A drone's radio payload, about 3 kg, is lifted to its belly by hand and screwed on from above. Four posts on a 100 mm square space it from the airframe and guide it home. With 40 aircraft a year, that makes 160 posts.

Heights are from the upper face of the payload's mount plate:
- An M4 × 10 screw comes up through that plate, which is 1.9 mm thick.
- The airframe's plate has its underside at 26.68 mm, with a 7.8 mm hole.
- Above it, a guide seat of 6.2 mm bore runs from 26.8 to 35.2 mm.
- An M4 screw comes down the same axis and ends at 26.2 mm.
- Each post passes a 12 mm hole in the belly shell.
- An electrical connector mates over the last 5 mm of lift. The posts must have found their seats by then.
- Load: twice the payload's weight, shared by four.

The post is a spacer and a guide in one, so I turn it from 6061 bar in two diameters.

The 10 mm body is 26.68 mm long. Its shoulder stops against the airframe's plate and sets the payload's height, with 1 mm to spare round it in the belly shell. Above the shoulder a 6 mm pilot stands 8 mm high. Its last 1.5 mm is tapered to find the 6.2 mm seat. That leaves 6.5 mm of full diameter, so the post is guided before the connector's 5 mm of travel begins. The pilot's end stays about 0.5 mm short of the seat's floor, so the shoulder always lands first.

A 3.3 mm hole runs right through, and M4 threads are cut 10 mm deep from both ends. The lower screw engages 8.1 mm and the upper one about 8.5 mm. Each post carries some 15 N, so the payload's weight sets none of these sizes.

The model, in OpenSCAD:

```openscad
// Mount post.

$fn = 96;

CORE_T = 1.52;
CLAMP_H = 18;
ARM_Z = 321;
MOUNT_POST_D = 10;
POST_PILOT = [6, 8];
REBOUND_H = 20;
SHEET_T = 1.9;
DECK_Z = 251;
POST_THREAD = 10;
LOWER_PLATE_Z = ARM_Z - CLAMP_H - CORE_T;
MOUNT_PLATE_Z = DECK_Z + SHEET_T + REBOUND_H;
MOUNT_POST_L = LOWER_PLATE_Z - MOUNT_PLATE_Z - SHEET_T;
THREAD_D = 4;
THREAD_PITCH = 0.7;

eps = 0.01;
top = MOUNT_POST_L + POST_PILOT[1];

module mount_post_profile() {
    r = MOUNT_POST_D / 2;
    pilot = POST_PILOT[0] / 2;
    polygon([
        [0, 0],
        [r - 0.4, 0],
        [r, 0.4],
        [r, MOUNT_POST_L - 0.3],
        [r - 0.3, MOUNT_POST_L],
        [pilot, MOUNT_POST_L],
        [pilot, top - 1.5],
        [pilot - 0.6, top],
        [0, top]
    ]);
}

module mount_post() {
    difference() {
        rotate_extrude() mount_post_profile();

        translate([0, 0, -eps])
            cylinder(d = THREAD_D - THREAD_PITCH, h = top + 2 * eps);

        translate([0, 0, -eps])
            cylinder(d = THREAD_D, h = POST_THREAD + eps);
        translate([0, 0, top - POST_THREAD])
            cylinder(d = THREAD_D, h = POST_THREAD + eps);
    }
}

mount_post();
```
